Two straps hold a 15-inch display and its cover glass against the front wall of a kiosk's head, 400 a year in all. With wall and screen centre as datum, the display is 326.5 mm wide and its back lies 17.8 mm behind the wall once the foam tapes in front are squeezed; M4 studs with 1 mm flanges stand 177.5 mm to each side, 80 above and below the centre, the head is 391 mm wide inside, and fans begin 36 mm behind the wall. The lower strap also carries a driver board with holes on 80 x 34 mm, centred 60 to one side, and a 200 N push on the glass loads each strap with 100 N if it is central, but one strap with all 200 N if it is at that strap's height.

The strap must set the foam's squeeze without adjustment. A hat section does so: its feet seat on the studs' 1 mm flanges, and its inner depth of 16.8 mm puts its flat 17.8 mm behind the wall, which is the display's place. It is laser cut from 1.5 mm DX51D, 60 mm wide, and folded four times. Inside the head, zinc is coat enough.

The hat is 333 mm wide inside, 3 mm clear of the display at each end. The display's stiff back should carry a push to these ends, beside the upright legs. If all 200 N spread along the flat middle of one strap, it would see 200 × 333 / 8 / 22.5 = 370 MPa, and about 420 at the driver board's holes, where it would take a set, so this needs a test, with the push at a strap's height.

Four 4.2 mm holes take press-in standoffs for the driver board. Both straps have them, so there is one part to stock. The strap is 18.3 mm high and reaches 19.3 mm behind the wall, so it stays well clear of the fans.

The part in FreeCAD (millimetres):

```python
"""Screen strap. Presses display and glass against the head's front; the lower one carries the backlight driver.
Drawn with y = 0 on the inside of the front wall and z = 0 at the strap's own middle, 80 mm above or below the screen's centre."""

import FreeCAD as App
import Part
from FreeCAD import Vector

SKIN = 1.5
STUD_HOLE, STUD_SEAT = 5, 1  # brackets stand on the flanges of M4 weld studs
STANDOFF_D = 4.2
HEAD_Y = -45
HEAD_D = 80
HEAD_FACE = HEAD_Y - HEAD_D / 2
HEAD_WALL = HEAD_FACE + SKIN
LCD = (326.5, 253.5, 12)
GLASS = (324, 251, 3)
TAPE_GAP = 1.4
LCD_Y = HEAD_WALL + 2 * TAPE_GAP + GLASS[2]
STRAP_W = 333
STRAP_H = 60
STRAP_FOOT = 18
STRAP_STUD = 11
STRAP_DEEP = LCD_Y + LCD[2] - HEAD_WALL
DRIVER, DRIVER_X = (90, 44), 60
BOARD_INSET = 5
BACK = Vector(0, 1, 0)


def both(half, middle=0):
    return middle - half, middle + half


def grid(us, vs):
    return [(u, v) for u in us for v in vs]


def bore(shape, d, length, way, points):
    return shape.cut([Part.makeCylinder(d / 2, length, Vector(*p), way) for p in points])


def bend(shape, radius, points):
    """Rounds the edges that cross z = 0 at points."""
    edges = [e for e in shape.Edges
             if any(e.CenterOfMass.distanceToPoint(Vector(x, y, 0)) < 0.001 for x, y in points)]
    return shape.makeFillet(radius, edges)


def hat(w, h, deep, foot, seat=STUD_SEAT):
    """A bracket that stands on two feet, w wide inside and h high. From the wall at y = 0, its feet start at seat and its flat at deep."""
    inner, outer, end = w / 2, w / 2 + SKIN, w / 2 + foot
    points = [
        (-end, seat), (-inner, seat), (-inner, deep), (inner, deep), (inner, seat), (end, seat),
        (end, seat + SKIN), (outer, seat + SKIN), (outer, deep + SKIN),
        (-outer, deep + SKIN), (-outer, seat + SKIN), (-end, seat + SKIN),
    ]
    wire = Part.makePolygon([Vector(x, y, -h / 2) for x, y in points + points[:1]])
    solid = Part.Face(wire).extrude(Vector(0, 0, h))
    # inside and outside of the bends
    solid = bend(solid, SKIN, grid(both(inner), [deep]) + grid(both(outer), [seat + SKIN]))
    return bend(solid, 2 * SKIN, grid(both(inner), [seat]) + grid(both(outer), [deep + SKIN]))


def board_holes(size, x=0, z=0):
    return grid(both(size[0] / 2 - BOARD_INSET, x), both(size[1] / 2 - BOARD_INSET, z))


DRIVER_SCREWS = board_holes(DRIVER, DRIVER_X)

part = hat(STRAP_W, STRAP_H, STRAP_DEEP, STRAP_FOOT)
part = bore(part, STUD_HOLE, SKIN, BACK, [(x, STUD_SEAT, 0) for x in both(STRAP_W / 2 + STRAP_STUD)])
part = bore(part, STANDOFF_D, SKIN, BACK, [(x, STRAP_DEEP, z) for x, z in DRIVER_SCREWS])

result = part
Part.show(result)
```
